The user's fingertip, up to 17 mm thick, goes into this part and pulls a lever with up to 30 N. It should feel soft and swivel freely as the finger curls.

It hangs on a 5 mm rivet between two arms that are 6 mm apart and end in a round of 5.5 mm radius about the rivet. A round spacer, 10 mm across and 3 mm thick, sits on the rivet midway between them. The body of the lever ends 10.5 mm from the rivet's centre, and the part must swing past it. The next finger has the same arrangement beside it, and at full pull the two fingertips' centres are only 22.6 mm apart.

Dry indoor use, 80,000 pieces a year.

Soft, and strong enough round a rivet: I use a strip of 1.5 mm felt, cut on a steel-rule die and shaped over a warm mandrel so that it stays open for the finger.

Both ends lie on the spacer: 1.5 + 3 + 1.5 mm fills the 6 mm between the arms. From there the strip flares into a round loop, 19 mm inside and 22 mm outside. That clears a 17 mm fingertip and still passes its neighbour at 22.6 mm.

The strip is 15 mm wide, and its tails reach 7 mm past the rivet. Their corners swing at a radius of 10.3 mm, just inside the 10.5 mm to the lever.

The holes are 5.3 mm, so the loop turns on the barrel. Each end carries 15 N on (15 - 5.3) × 1.5 = 14.6 mm², about 1 MPa. The softest wool felts tear at about that, so the felt must be a dense needled polyester of at least 3 MPa, which also takes its set from the warm mandrel.

The part in build123d (millimetres):

```python
"""Finger loop. A felt strip, folded into a drop and riveted through both ends."""

from math import cos, radians, sin
from build123d import *

THICK = 3
FELT = 1.5
PLAY = 0.3  # on the diameter of the rivet's holes
BARREL = 5
LOOP_W, LOOP_R, LOOP_LEG, LOOP_TAIL, LOOP_FLARE, LOOP_FLARE_R = 15, 9.5, 5.6, 7, 58, 2  # the felt is set to a round loop


def turned(point, angle, origin=(0, 0)):
    """A corner turned by angle and moved to origin; its radius, if it has one, is kept."""
    c, s = cos(radians(angle)), sin(radians(angle))
    return (origin[0] + point[0] * c - point[1] * s, origin[1] + point[0] * s + point[1] * c, *point[2:])


LOOP_RUN = ((LOOP_R + LOOP_FLARE_R + FELT) * cos(radians(LOOP_FLARE)) - THICK / 2 - FELT - LOOP_FLARE_R) / sin(radians(LOOP_FLARE))

flare = (LOOP_LEG, THICK / 2 + FELT + LOOP_FLARE_R)
centre = turned((LOOP_RUN, -LOOP_FLARE_R - FELT - LOOP_R), LOOP_FLARE, flare)[0]
with BuildPart() as part:
    with BuildSketch():
        with BuildLine():
            for depth in (0, FELT):
                r = LOOP_FLARE_R + FELT - depth
                leg = Line((-LOOP_TAIL, THICK / 2 + depth), (LOOP_LEG, THICK / 2 + depth))
                bend = JernArc(leg @ 1, leg % 1, r, LOOP_FLARE)
                run = PolarLine(bend @ 1, LOOP_RUN, LOOP_FLARE)
                TangentArc(run @ 1, (centre + LOOP_R + depth, 0), tangent=run % 1)
            Line((-LOOP_TAIL, THICK / 2), (-LOOP_TAIL, THICK / 2 + FELT))
            mirror(about=Plane.XZ)
        make_face()
    extrude(amount=LOOP_W / 2, both=True)
    Cylinder((BARREL + PLAY) / 2, 10, rotation=(90, 0, 0), mode=Mode.SUBTRACT)

result = part.part
```
